- Surrounds a signal lamp on a truck's flat steel nose, so that the lamp's place shows even when it is off.
- Datum: the lamp's centre, x outboard, y up. The lamp sits turned 7° on the nose, its outboard end raised, and these axes turn with it.
- The lamp's base is 98 × 44 mm and lies on the bezel. Its two M4 screws, at x ±44, pass through into the nose.
- A Ø9 cable gland projects from the back of the lamp at the centre.
- The truck's middle is 116 mm inboard; the nose is flat to 134 mm outboard, both measured level.
- Carries no load beyond the screws' clamping; indoor use, with occasional knocks.
- Needed for a right and a left lamp: 1,200 a year in all.

Nothing here needs depth, so the bezel is a flat 2 mm blank of S235, laser-cut with all its holes and painted amber. Flat also means it has no hand: turned over, the same blank fits the other side, and the shop cuts one part.

The border shows at least 6 mm beyond the lamp's base. The lower outboard edge slants, and a tapered tail runs out to x 136. With the lamp's 7° turn, the tip lies 136 cos 7° − 24 sin 7° = 132 mm outboard, measured level, so it stays on the flat of the nose. Corners are rounded, from 1 mm at the tail's tip to 8 mm where it leaves the body.

Two 4.5 mm holes pass the lamp's M4 screws, which clamp lamp and bezel together, so it needs no fixings of its own. A 10 mm centre hole clears the cable gland.

CAD program (FreeCAD, mm):

```python
"""Bezel. In the lamp's own frame; turned over, it serves the other side."""

import FreeCAD as App
import Part
from FreeCAD import Vector

SIDES = (-1, 1)  # inboard, outboard
LAMP_SCREWS = 88
BEZEL = 2


def outline(points, thickness):
    """A plate through (x, y) corners; the third number rounds that corner."""
    corners = [Vector(x, y, -thickness / 2) for x, y, radius in points]
    wire = Part.makePolygon(corners + corners[:1])
    plate = Part.Face(wire).extrude(Vector(0, 0, thickness))
    for x, y, radius in points:
        corner = Vector(x, y, 0)
        edge = min(plate.Edges, key=lambda e: e.CenterOfMass.distanceToPoint(corner))
        plate = plate.makeFillet(radius, [edge])
    return plate


result = outline(
    [(-62, -31, 3), (54, -31, 3), (72, 12, 8), (136, 24, 1), (136, 31, 1), (-54, 31, 3)], BEZEL
)
screws = [
    Part.makeCylinder(2.25, 2 * BEZEL, Vector(i * LAMP_SCREWS / 2, 0, -BEZEL)) for i in SIDES
]
bore = Part.makeCylinder(5, 2 * BEZEL, Vector(0, 0, -BEZEL))

result = result.cut(screws + [bore])
Part.show(result)
```
